A driverless vehicle finds its way by floor codes, which a camera reads through an 80 mm hole in the floor plate. The camera is 56 mm square and 42 high, with a nose 32 in diameter and 6 long, and takes four M4 screws on a 44 mm square; it must look straight down with its nose 116 mm above the ground, where the code is in focus. The plate's top lies 27 mm above the ground and has M5 threads 74 mm to either side of the hole's centre and 18 mm ahead of and behind it, while lift parts stand 34 mm ahead of that centre. Build 300 a year, for a vehicle that shakes over floor joints.

The nose has to end 89 mm above the plate, and nothing may stand in its view. A sheet bridge does both: two legs, and a flat top 95 mm above the plate, on which the camera lies face down. Its nose drops 6 mm through a 36 mm window and so ends at the right height.

The legs stand 120 mm apart inside, well outside the 80 mm hole. The bridge is 60 mm long, which leaves 4 mm to the lift parts ahead.

I use 2 mm steel and not aluminium, because legs this tall would sway more in the softer metal and blur the code. It is laser-cut, bent and zinc-plated. Feet 20 mm wide carry the four M5 screws. Clinched M4 nuts in the top take the camera's long screws from above, since no hand reaches underneath once the bridge is in.

The model, in FreeCAD:

```python
"""Sensor bracket."""

import math

import FreeCAD as App
import Part
from FreeCAD import Vector

SIDES = (-1, 1)
CLEAR = {3: 3.4, 4: 4.5, 5: 5.5, 6: 6.6, 8: 9.0, 10: 11.0}
CLINCH_HOLE = {3: 4.2, 4: 5.4}
SHEET = 2
BEND_R = 2
HAT_FOOT, HAT_SCREW = 20, 12
SENSOR_PITCH = 44
SENSOR_HAT = (124, 60, 95, [(a * SENSOR_PITCH / 2, b * SENSOR_PITCH / 2) for a in SIDES for b in SIDES])


def grid(pitch, at=(0, 0)):
    return [(at[0] + a * pitch[0] / 2, at[1] + b * pitch[1] / 2) for a in SIDES for b in SIDES]


def left(u):
    return Vector(-u.z, 0, u.x)


def folded(*points, thickness=SHEET, radius=0):
    """The section of a bent sheet along its middle line."""
    bend = max(BEND_R, thickness, radius) + thickness / 2
    line = [Vector(x, 0, z) for x, z in points]
    runs = [(q - p).normalize() for p, q in zip(line, line[1:])]
    outlines, starts, ends = [], [], []
    for side in SIDES:
        h = side * thickness / 2
        edges = []
        start = line[0] + left(runs[0]) * h
        starts.append(start)
        for p, u, v in zip(line[1:-1], runs, runs[1:]):
            turn = 1 if left(u).dot(v) > 0 else -1
            trim = bend * math.tan(u.getAngle(v) / 2)
            centre = p - u * trim + left(u) * (turn * bend)
            a = p - u * trim + left(u) * h
            b = p + v * trim + left(v) * h
            middle = centre + (p - centre).normalize() * (bend - turn * h)
            edges.append(Part.LineSegment(start, a).toShape())
            edges.append(Part.Arc(a, middle, b).toShape())
            start = b
        end = line[-1] + left(runs[-1]) * h
        edges.append(Part.LineSegment(start, end).toShape())
        ends.append(end)
        outlines.append(edges)
    a, b = outlines
    first = Part.LineSegment(*starts).toShape()
    last = Part.LineSegment(*ends).toShape()
    return Part.Face(Part.Wire([*a, last, *reversed(b), first]))


def hat_screws(hat):
    return grid((hat[0] + 2 * HAT_SCREW, hat[1] - 24))


def hat_line(width, high, foot=HAT_FOOT):
    half = [(width / 2 + foot, SHEET / 2), ((width - SHEET) / 2, SHEET / 2), ((width - SHEET) / 2, high - SHEET / 2)]
    return [(-x, z) for x, z in half] + half[::-1]


SENSOR_WINDOW = [(36, [(0, 0)])]
hat = SENSOR_HAT
more = SENSOR_WINDOW

width, length, high, nuts = hat
section = folded(*hat_line(width, high)).translated(Vector(0, -length / 2, 0))
p = section.extrude(Vector(0, length, 0))
for d, points in ((CLEAR[5], hat_screws(hat)), (CLINCH_HOLE[4], nuts), *more):
    for x, y in points:
        p = p.cut(Part.makeCylinder(d / 2, high + 2, Vector(x, y, -1)))

result = p
Part.show(result)
```
